This is the robot's head: a cover for the dome sensor, with no structural duty. It sees wind, hands and running shocks.

Origin on the waist axis at hip height; x rear, z up. It stands on the torso's curved shell, whose surface you'll get as a file, and is held at (20, ±24) by M3 threads in a plate at z = 649. The sensor looks forward from x = −92 at z = 692, 56 mm across, in a separate face panel, so the front stays open. Its dome, 48 mm across, reaches forward to x = −117.

The mast is fitted after the hood, and covers its screws. The mast's deck lies above z = 762. Its two stays stand at y = ±62 from z = 686 up, between x = −22 and 2. On the rear slope sits a radio receiver, 52 × 40 × 16 mm, 35 g, its middle at (50, 0, 697). Below it two push buttons, 14 mm across, stand in the torso shell at (73, ±9, 654) and must be within a finger's reach. Fifty a year, in the body's colour.

With slanting faces, an open front and 50 pieces a year, a mould wouldn't pay. The hood is sintered in PA12 and painted.

The wall is 2 mm; the seam groove in each flank leaves 1.4 mm of it, and at the rear edge, on both sides of the opening, the cut along the torso shell thins it to 1.1 mm. Flat facets with rounded creases stiffen it without ribs. The flanks lean inward and are at most 57 mm from the middle at the mast's stays, so they clear them by nearly 5 mm. The ridge tops out at z = 759.8, 2.2 mm under the deck. Sintering can add 0.3% to its 111 mm above the plate, which is 0.3 mm, and paint another 0.1 mm, so 1.8 mm are left for running shocks. With a gap of 0.5 mm only 0.1 mm would be left, and a shock could knock the hood against the deck. The peak lies on the line of the front slope, which the face panel fits under.

The lower edge is cut to the torso shell's own surface with a gap of 0.3 mm, so it follows the shell all round. The front edge runs forward over the sensor as a brow.

Two hollow bosses, 10 mm across, run from the roof down to the plate. The screws drop in from above and bear on 3 mm of nylon. This way nothing has to be reached from inside.

The rear slope is flat, so the receiver can be taped on. An opening 42 mm wide below it lets a finger reach both buttons.

CAD program (CadQuery, mm):

```python
"""Hood."""

import math
import cadquery as cq

CLEAR = {2.5: 2.9, 3: 3.4, 4: 4.5, 5: 5.5, 6: 6.6}
CAP_HEAD = {3: (5.5, 3, 2.5), 4: (7, 4, 3), 5: (8.5, 5, 4), 6: (10, 6, 5)}  # ISO 4762: across, high, key
TOP_Z = (644, 649)
CHIN, BELLY, STERNUM, EYE, COLLAR = (-82, 55, 258), (-106, 64, 305), (-129, 46, 420), (-139, 55, 490), (-104, 32, 630)
CORNER = (-97, 138, 555)
SHELL_WALL = 2
SHELL_ROUND = 9
FACETS = [((0, 145, 0), (9, 145, 0), (0, 145, 9)), (EYE, COLLAR, CORNER), (EYE, STERNUM, CORNER), (STERNUM, BELLY, CORNER), (CORNER, (-66, 147, 560), (-70, 125, 350)),
          (CHIN, BELLY, (-70, 125, 350)), ((0, 147, 600), (40, 147, 600), (0, 130, 350)), ((0, 130, 345), (40, 130, 345), (0, 80, 258)),
          ((52, 147, 600), (94, 102, 600), (52, 130, 350)), ((0, 147, 644), (40, 147, 644), (0, 60, 686)),
          ((-104, 60, 622), (-50, 60, 686), (-48, 147, 628)), ((94, 80, 620), (45, 60, 686), (34, 147, 630))]
RIDGE = [CHIN, BELLY, STERNUM, EYE, COLLAR, (-60, 0, 684), (52, 0, 684), (96, 0, 622), (88, 0, 305), (70, 0, 258)]
HOOD_RIDGE = [(-109, 0, 600), (-108, 0, 690), (-124, 0, 726), (-27, 0, 760.2), (22, 0, 744), (84, 0, 640)]  # the peak, once rounded, stays 2.2 under the mast's deck
HOOD_FACETS = [((-112, 66, 590), (-112, 45, 695), (20, 60, 680)), ((-112, 45, 695), (-122, 24, 726), (-20, 42, 732)),
               ((-122, 24, 726), (-22, 20, 762), (-20, 42, 732)), ((20, 60, 680), (22, 22, 744), (80, 40, 646))]
HOOD_SEAM = ((-39, 732), (-46, 676))
HOOD_HOLES = [(-44, 728), (-28, 726)]
HOOD_SCREWS = [(20, -24), (20, 24)]


def faceted(facets, ridge, inside, radius, inset):
    """A convex body under mirrored facets and the planes across a ridge line, with its creases rounded."""
    triples = [*facets, *([(x, -y, z) for x, y, z in f] for f in facets), *(((a[0], 0, a[2]), (a[0], 9, a[2]), (b[0], 0, b[2])) for a, b in zip(ridge, ridge[1:] + ridge[:1]))]
    body = cq.Workplane("XY", origin=(0, 0, 100)).rect(600, 600).extrude(800)
    for triple in triples:
        a, b, c = (cq.Vector(*p) for p in triple)
        normal = (b - a).cross(c - a).normalized()
        normal = normal * math.copysign(1, normal.dot(a - cq.Vector(*inside)))
        outside = cq.Workplane(cq.Plane(origin=a - normal * radius, normal=normal)).rect(3000, 3000).extrude(3000)
        body = body.cut(outside)
    # grow the sharp core outward and keep the outer skin as a full solid
    grown = body.solids().val().shell([], radius - inset)
    skin = max(grown.Shells(), key=lambda s: s.Area())
    return cq.Workplane(obj=cq.Solid.makeSolid(skin))


def torso_form(inset):
    return faceted(FACETS, RIDGE, (0, 0, 450), SHELL_ROUND, inset)


def hood_form(inset):
    return faceted(HOOD_FACETS, [(-150, 0, 570), (-150, 0, 717), *HOOD_RIDGE[3:], (84, 0, 570)], (-30, 0, 680), 7, inset)


HOOD_BACK = cq.Plane(
    origin=cq.Vector(*HOOD_RIDGE[4]) * 0.55 + cq.Vector(*HOOD_RIDGE[5]) * 0.45,
    xDir=(0, 1, 0),
    normal=(HOOD_RIDGE[4][2] - HOOD_RIDGE[5][2], 0, HOOD_RIDGE[5][0] - HOOD_RIDGE[4][0]),
)

front = (
    cq.Workplane("XZ")
    .polyline([(-170, 560), (-100, 560), *((x, z) for x, _, z in HOOD_RIDGE[:3]), (-128, 738), (-170, 738)])
    .close()
    .extrude(90, both=True)
)
back = cq.Workplane("XY").box(20, 180, 140, centered=(False, True, False)).translate((79, 0, 560))

# the opening below the radio receiver, for the push buttons
opening = (
    cq.Workplane(HOOD_BACK)
    .workplane(offset=-4)
    .center(0, -48.5)
    .placeSketch(cq.Sketch().rect(42, 43).vertices().fillet(4))
    .extrude(5)
)

(x0, z0), (x1, z1) = HOOD_SEAM
seam = (
    cq.Workplane("XZ")
    .center((x0 + x1) / 2, (z0 + z1) / 2)
    .slot2D(math.dist(*HOOD_SEAM) + 0.8, 0.8, math.degrees(math.atan2(z1 - z0, x1 - x0)))
    .extrude(90, both=True)
    .cut(hood_form(0.6))
)

holes = cq.Workplane("XZ").pushPoints(HOOD_HOLES).circle(CLEAR[3] / 2).extrude(90, both=True)

bosses = (
    cq.Workplane("XY", origin=(0, 0, TOP_Z[1]))
    .pushPoints(HOOD_SCREWS)
    .circle(5)
    .extrude(770 - TOP_Z[1])
    .intersect(hood_form(SHELL_WALL / 2))
)

# Counterbored clearance holes.
heads = (
    cq.Workplane("XY", origin=(0, 0, TOP_Z[1] + 3))
    .pushPoints(HOOD_SCREWS)
    .circle(math.ceil(CAP_HEAD[3][0] + 0.3) / 2)
    .extrude(770 - TOP_Z[1] - 3)
)
shanks = cq.Workplane("XY", origin=(0, 0, TOP_Z[1])).pushPoints(HOOD_SCREWS).circle(CLEAR[3] / 2).extrude(3)

result = (
    hood_form(0)
    .cut(hood_form(SHELL_WALL))
    .cut(front)
    .cut(torso_form(-0.3))
    .cut(back)
    .cut(opening)
    .cut(seam)
    .cut(holes)
    .union(bosses)
    .cut(heads)
    .cut(shanks)
)
```
